Coolant floods the junction box of our indexing head, and its wiring space has to meet IP65. Please design the lid; we need 1,200 a year.

The datum is the middle of the box's four fixing screws, 10-32 on a 47 mm square. They run down through lid and box into the housing below, and so clamp both. The box's rim is 65 mm wide, from 36 mm on one side to 55 mm on the other, the cable end. From 31 mm out it narrows towards that end, to about 44 mm. On the centreline are two M4 threads, 29 mm out and, towards the cables, 43 mm out.

The box's cavity is 34 mm wide, from 23 mm out to 37 mm towards the cables, with a 34 x 54 mm bay across its middle. Plugs and looped wires fill it and need headroom above the rim. Among them are the motor's 200 V leads, and the box is earthed. A 1 mm rubber gasket lies between.

Headroom makes this lid a shallow cup instead of a plate: 17 mm high, with 11 mm of hollow over the wires and a 6 mm top. I sand cast it in A356, face the rim and powder coat it; at 1,200 a year a die would cost too much per lid. The outside has 1.5° of draft and the hollow 2°.

The hollow repeats the box's cross shape. Its four inner corners stay solid, so the long screws pass outside the wiring space, with at least 3.7 mm of rim between hole and hollow. Coolant that creeps down a screw still has the gasket to cross.

The long screws leave the cable end unclamped for over 30 mm, so two M4 screws press the rim down near its ends. Their heads are countersunk. They must also earth the lid, since gasket, powder coat and sealing washers insulate it and a chafed 200 V lead could make it live. So I mask both countersinks before coating: the heads seat on bare metal and join the lid to the earthed box through its M4 threads, which must be free of coat too. A little grease under the heads keeps coolant from corroding the bare seats. Round the four 5.5 mm holes the top is flat, as 12.7 mm sealing washers need.

The model, in CadQuery:

```python
"""Box lid."""

import cadquery as cq

M4 = 4
CLEAR_10 = 5.5
CASE_DRAFT = 2
BOX_H = 17
BOX_FLOOR = 6
BOX_PITCH = 47
BOX = [(36, 32.5, 4), (-31, 32.5, 4), (-57, 21, 3)]
BOX_ROOM = [(23, 17, 3), (17, 17, 2.5), (17, 27, 4), (-17, 27, 4), (-17, 17, 4), (-37, 17, 4)]
LID_SCREWS = [(-43, 0), (29, 0)]  # these earth the lid: mask their countersinks before coating


def outline(points):
    """A sketch through corners (u, v, radius)."""
    corners = [p[:2] for p in points]
    sketch = cq.Sketch().polygon(corners + corners[:1])
    for u, v, radius in points:
        sketch.reset().vertices(cq.selectors.NearestToPointSelector((u, v, 0))).fillet(radius)
    return sketch.reset()


def both_edges(half):
    return half + [(u, -v, r) for u, v, r in reversed(half)]


def drafted(points, z, length, angle):
    """An outline at height z, drawn upwards with draft."""
    return cq.Workplane("XY", origin=(0, 0, z)).placeSketch(outline(points)).extrude(length, taper=angle)


def sink_sizes(thread):
    """Clearance hole and countersink for an ISO 10642 head."""
    return thread + 0.4, 2.24 * thread


def box_blank():
    """The lid before its holes, open side down: its top is at z = 0, and the cable end lies towards -X."""
    room = drafted(both_edges(BOX_ROOM), -BOX_H, BOX_H - BOX_FLOOR, CASE_DRAFT)
    return (
        drafted(both_edges(BOX), -BOX_H, BOX_H, 1.5)
        .cut(room)
        .edges()
        .filter(lambda e: e.Center().z > -BOX_FLOOR - 0.1)
        .fillet(1.5)
    )


clear, sink = sink_sizes(M4)

lid = (
    box_blank()
    .copyWorkplane(cq.Workplane("XY"))
    .rarray(BOX_PITCH, BOX_PITCH, 2, 2)
    .hole(CLEAR_10)
    .copyWorkplane(cq.Workplane("XY"))
    .pushPoints(LID_SCREWS)
    .cskHole(clear, sink, 90)
)

result = lid
```
